- Keeps dust and hose water off the adjusting nut and bolt at a robot's elbow; taken off when the bearing play is reset.
- Datum: the flat iron face on which the nut sits, about 125 mm across.
- Ring nut: 98 mm outside, 13 mm high, with four spanner slots.
- The threaded journal inside the nut ends 14 mm above the face. The bolt's head lies below that end.
- Nothing here turns against the cap, and it carries no load.
- No screws: it should go on and come off by hand.
- One per robot, 1,000 a year.

The nut offers a clean round rim, so the cap can hold on to that and needs no groove or screw in the iron. I mould a cup in NBR, which stretches over the nut and stands grease.

Its bore is 96 mm, 2% under the nut, and grips over the upper 11 mm of the nut. The mouth opens by 1.4 mm on the radius over the first 2 mm, so it starts without being forced. The side wall is about 5 mm thick for a firm grip; the top needs only 3 mm.

Outside it is 106 mm across and 24 mm high. That leaves 21 mm inside, 7 mm more than the journal's end needs, so the rim can lie flat on the iron face. The top edge has a 5 mm radius, which lets water and dust run off.

The part in CadQuery (millimetres):

```python
"""Elbow cap. A cup, pressed over the left ring nut."""

import cadquery as cq

RUBBER_PRESS = 0.02  # rubber, as a share of the diameter

ELBOW_NUT = (75, 98, 13)  # bore, outside, width
CAP_WALL = 3
ELBOW_CAP = (106, 24)

_, nut_outside, nut_width = ELBOW_NUT
grip, (diameter, height) = nut_outside / 2 * (1 - RUBBER_PRESS), ELBOW_CAP

cup = (
    cq.Workplane("XZ")
    .polyline([
        (0, height),
        (diameter / 2 - 0.8, height),
        (diameter / 2, 0),
        (grip + 1.4, 0),
        (grip, 2),
        (grip, nut_width),
        (grip - 0.3, height - CAP_WALL),
        (0, height - CAP_WALL),
    ])
    .close()
    .revolve(360, (0, 0), (0, 1))
)
cup = cup.edges(cq.selectors.NearestToPointSelector((0, 0, height - CAP_WALL))).fillet(2)  # inner corner, under the top
cup = cup.faces(">Z").edges("%CIRCLE").fillet(5)  # outer rim

result = cup
```
